Job: the threaded end of a yoke band, one at each end, by which the band is drawn tight to 5 kN.

All distances are from the yoke's middle plane, along the band:
- the band is stainless steel, 40 wide and 3 thick, and ends at 148 mm;
- the core's widest packet and its liner end at 108, and the stud must stay outside that;
- the farthest seat for the nut's washer is at 170;
- on it go an M16 washer (3 mm), a full nut (14.8) and a thin lock nut (8);
- the tightest hole on the way is 16.5 mm.

The pull must run straight along the band's mid-plane. Dry indoor air, warm core close by. With 16 in each of 300 transformers, we need 4800 a year.

To keep the pull in line, the stud sits astride the band instead of on one face. A 3.2 mm slot takes the 3 mm band with 0.2 to spare, and is 30 deep for long weld seams on both sides.

That slot sets the inner end: 148 − 30 = 118, which is 10 clear of the core's packet. The nuts end at 170 + 3 + 14.8 + 8 = 195.8, so the tip is at 198 and the stud 80 long.

It is turned from 16 mm bar, threaded M16 for 35 mm from the tip, which leaves the inner end plain, and then slotted there with a disc cutter. The slot leaves 150 mm², and 5 kN there is 33 MPa. Stainless 304 matches the band, so the weld joins like to like and needs no paint on the thread. Both ends have a 1.5 mm chamfer, which helps the nut to start.

The model, in OpenSCAD:

```openscad
// Band stud. M16, slotted to sit astride the band.
// z = 0 is the slotted end, 118 from the yoke's middle plane; z points outward along the band.

$fn = 96;
eps = 0.01;

THREAD_CHAMFER = [[12, 1.2], [16, 1.5]];
BAND_T = 3;
STUD_D = 16;
STUD_L = 80;
STUD_SLOT_W = BAND_T + 0.2;
STUD_SLOT_L = 30;

module chamfered_rod(d, l, c) {
    r = d / 2;
    rotate_extrude()
        polygon([
            [0, 0], [r - c, 0], [r, c],
            [r, l - c], [r - c, l], [0, l]
        ]);
}

module stud() {
    difference() {
        chamfered_rod(STUD_D, STUD_L, lookup(STUD_D, THREAD_CHAMFER));
        translate([-STUD_D / 2 - eps, -STUD_SLOT_W / 2, -eps])
            cube([STUD_D + 2 * eps, STUD_SLOT_W, STUD_SLOT_L + eps]);
    }
}

stud();
```
